- Joins two neighbouring mains terminals of a control transformer, to set it for 120 or 240 V.
- The row runs H1, H3, H2, H4 at 15.4 mm pitch. Plates are tinned brass, 6.4 mm wide; screws are M3.5 with 6.7 mm heads.
- For 120 V, one link joins H1 to H3 and another H2 to H4. For 240 V, both are kept on H3 and H2.
- The fitter has only a screwdriver; screws rise 5.6 mm and stay in.
- From the screw axes, the block ends 5.8 mm behind, with 10 mm free beyond; pads stand 5.7 mm in front.
- Between H3 and H2, two lugs span 8.6 mm, 3.6 to 5.6 mm behind the axes, and rise 1.5 mm above the plates.
- 0.37 A continuous, 0.9 A briefly; screws tightened to 1 N·m.
- Unjoined poles: at least 5.5 mm in air.
- 100,000 a year, for 40 °C cabinets.

The screws stay in, so the link has two open forks that slide under the raised heads from behind. Their slots are 3.7 mm wide for the M3.5 screws.

Open slots also let two links stack for 240 V. The second sits 0.4 mm higher and 0.4 mm further back, which a closed hole with 0.1 mm round the screw would prevent.

A 3 mm bridge laid flat directly behind the slots would hit the lugs. I bend it down behind the block instead, 0.9 mm clear of it. Even stacked, the links stand only 1.7 mm past the block.

Each fork is 6.4 mm wide, like the plate below. The 9 mm between forks clears the lugs by 0.2 mm a side and keeps unjoined poles apart.

Brass 0.4 mm thick is ample: 0.9 A / (3 × 0.4) = 0.75 A/mm² in the bridge. At 100,000 a year it is stamped in a progressive die, then tinned like the terminals.

The part in CadQuery (millimetres):

```python
"""Link."""

import cadquery as cq

PITCH = 15.4
PLATE_W = 6.4
LINK_T, LINK_R, LINK_SLOT, LINK_REACH, LINK_DROP, LINK_BRIDGE = 0.4, 0.5, 3.7, 6.2, 3.2, 3

# Side profile of the bent sheet, across the full width
back = -LINK_REACH - LINK_R
bottom = -LINK_R - LINK_DROP - LINK_BRIDGE
link = (
    cq.Workplane("YZ")
    .moveTo(PLATE_W / 2, 0)
    .lineTo(-LINK_REACH, 0)
    .tangentArcPoint((back, -LINK_R), relative=False)
    .lineTo(back, bottom)
    .lineTo(back - LINK_T, bottom)
    .lineTo(back - LINK_T, -LINK_R)
    .tangentArcPoint((-LINK_REACH, LINK_T), relative=False)
    .lineTo(PLATE_W / 2, LINK_T)
    .close()
    .extrude((PITCH + PLATE_W) / 2, both=True)
)

# Gap between the two arms, above the bridge
gap = (
    cq.Workplane("XZ", origin=(0, 0, -LINK_R))
    .rect(PITCH - PLATE_W, 2 * LINK_DROP)
    .extrude(PITCH, both=True)
    .edges("|Y")
    .fillet(LINK_R)
)

# Open slots at the ends of the arms
slots = (
    cq.Workplane("XY")
    .pushPoints([(-PITCH / 2, PLATE_W / 2), (PITCH / 2, PLATE_W / 2)])
    .slot2D(PLATE_W + LINK_SLOT, LINK_SLOT, 90)
    .extrude(LINK_T)
)

result = link.cut(gap).cut(slots)
```
